This housing ties the output bearing of a robot's torso joint to its strain-wave gear. The drum is 125 mm across. Nine a year.

Zero is the front face of the bearing's outer ring, plus toward the motor.
- Bearing: 106 mm outside, 0 to 8. It must be clamped.
- Front keeper ring: face at 0, sixteen M3 threads on 117.5 mm, 6.5 mm deep. Its front is covered, so screws come from the motor side.
- Turning hub: up to 96 mm across, as far as 14. Beyond it turns an 80 mm gear cup.
- Fixed gear ring: 110 mm outside, 29 to 49, eight 5.5 mm holes on 100 mm. Screws through it also hold the motor housing.
- Motor housing: bears on the gear ring at 49; its rim reaches back to 46.

Peak torque is 484 N m.

All seats share one axis, so this is a turned ring of 7075 tube, drilled afterwards.

The bearing seat is 7.8 mm deep for an 8 mm ring. The ring stands 0.2 mm proud, and the keeper clamps it rather than the housing. At the other end the housing stops at 45.8 mm, 0.2 mm short of the motor housing, so the screws clamp the gear ring.

Between the two seats a ledge runs from 15 to 29 mm. Its 85 mm bore clears the cup by 2.5 mm, and it clears the hub's end by 1 mm. It takes eight M5 threads. At peak torque each screw's share is 484 / (0.05 x 8) = 1,210 N. This force is sideways, between gear ring and motor housing, and friction must hold it. At a friction of 0.15 each thread has to take a pull of 1,210 / 0.15 = 8,070 N. A class 8.8 screw gives about 7,000 N, which is too little; the screws must be class 12.9, which gives about 12,000 N.

The sixteen M3 screws sit at the bottom of counterbores 25.8 mm deep. These leave only 0.8 mm of wall inside and outside. Two grooves, 0.2 mm deep, run round the outside, and under one of them 0.6 mm is left. The thinnest place of the part is the rim at the motor end: its 0.6 mm chamfer leaves only 0.2 mm outside each counterbore, an edge to deburr with care.

The part in CadQuery (millimetres):

```python
"""Large gear housing. The brief's zero, the front face of the bearing's outer ring, is at z = 15 here; +z leads toward the motor."""

import cadquery as cq

D = 125
RING_D = 106
KEEPER_PCD = 117.5
KEEPER_SCREWS = 16
CUP = 80
SPLINE_D = 110
SPLINE_W = 20
SPLINE_PCD = 100
SPLINE_M = 5
BOLTS = 8
BOLT_TURN = 22.5
DRUM_SEAMS, DRUM_SEAM_W, DRUM_SEAM_DEPTH = (31, 46), 0.8, 0.2  # the drum's rings are turned as one, with a groove at each seam
RING_Z = 15
RING_W = 8
HUB_END = 29
SEAM_Z = 61
SPLINE_END = 64
KEEPER_SEAT = 35
KEEPER_NIP = 0.2
M3_CLEAR = 3.4
M3_COUNTERBORE = 5.9
M5_PITCH = 0.8


def contour(profile):
    """Radius and height of each corner of a turned profile, which is given as (diameter, z) or (diameter, z, chamfer)."""
    points, corners = [cq.Vector(p[0] / 2, p[1]) for p in profile], []
    for k, (point, given) in enumerate(zip(points, profile)):
        beside = (points[k - 1], points[(k + 1) % len(points)])
        corners += [point + (other - point).normalized() * given[2] for other in beside] if len(given) > 2 else [point]
    return [(p.x, p.y) for p in corners]


seat, ring_end, face = SPLINE_END - SPLINE_W, RING_Z + RING_W, RING_Z + KEEPER_NIP
top = SEAM_Z - 0.2

gear_housing_profile = [
    (RING_D, face, 0.5),
    (D, face, 0.6),
    (D, top, 0.6),
    (SPLINE_D + 0.02, top, 0.4),
    (SPLINE_D + 0.02, seat),
    (CUP + 5, seat, 0.5),
    (CUP + 5, HUB_END + 1, 0.5),
    (RING_D - 5, HUB_END + 1),
    (RING_D - 5, ring_end, 0.3),
    (RING_D, ring_end),
]

housing = cq.Workplane("XZ").polyline(contour(gear_housing_profile)).close().revolve(360, (0, 0, 0), (0, 1, 0))

for z in DRUM_SEAMS:
    groove = (
        cq.Workplane("XY", origin=(0, 0, z))
        .circle((D + 1) / 2)
        .circle(D / 2 - DRUM_SEAM_DEPTH)
        .extrude(DRUM_SEAM_W)
    )
    housing = housing.cut(groove)

# keeper screws, counterbored from the motor side
housing = (
    housing.copyWorkplane(cq.Workplane("XY", origin=(0, 0, top)))
    .polarArray(KEEPER_PCD / 2, BOLT_TURN, 360, KEEPER_SCREWS)
    .cboreHole(M3_CLEAR, M3_COUNTERBORE, top - KEEPER_SEAT, top - RING_Z)
)

# tapped holes for the spline, each with its tap drill running on below the thread
housing = (
    housing.copyWorkplane(cq.Workplane("XY", origin=(0, 0, seat)))
    .polarArray(SPLINE_PCD / 2, 0, 360, BOLTS)
    .cboreHole(SPLINE_M - M5_PITCH, SPLINE_M, 9.5, 9.5 + 1.5)
)

result = housing
```
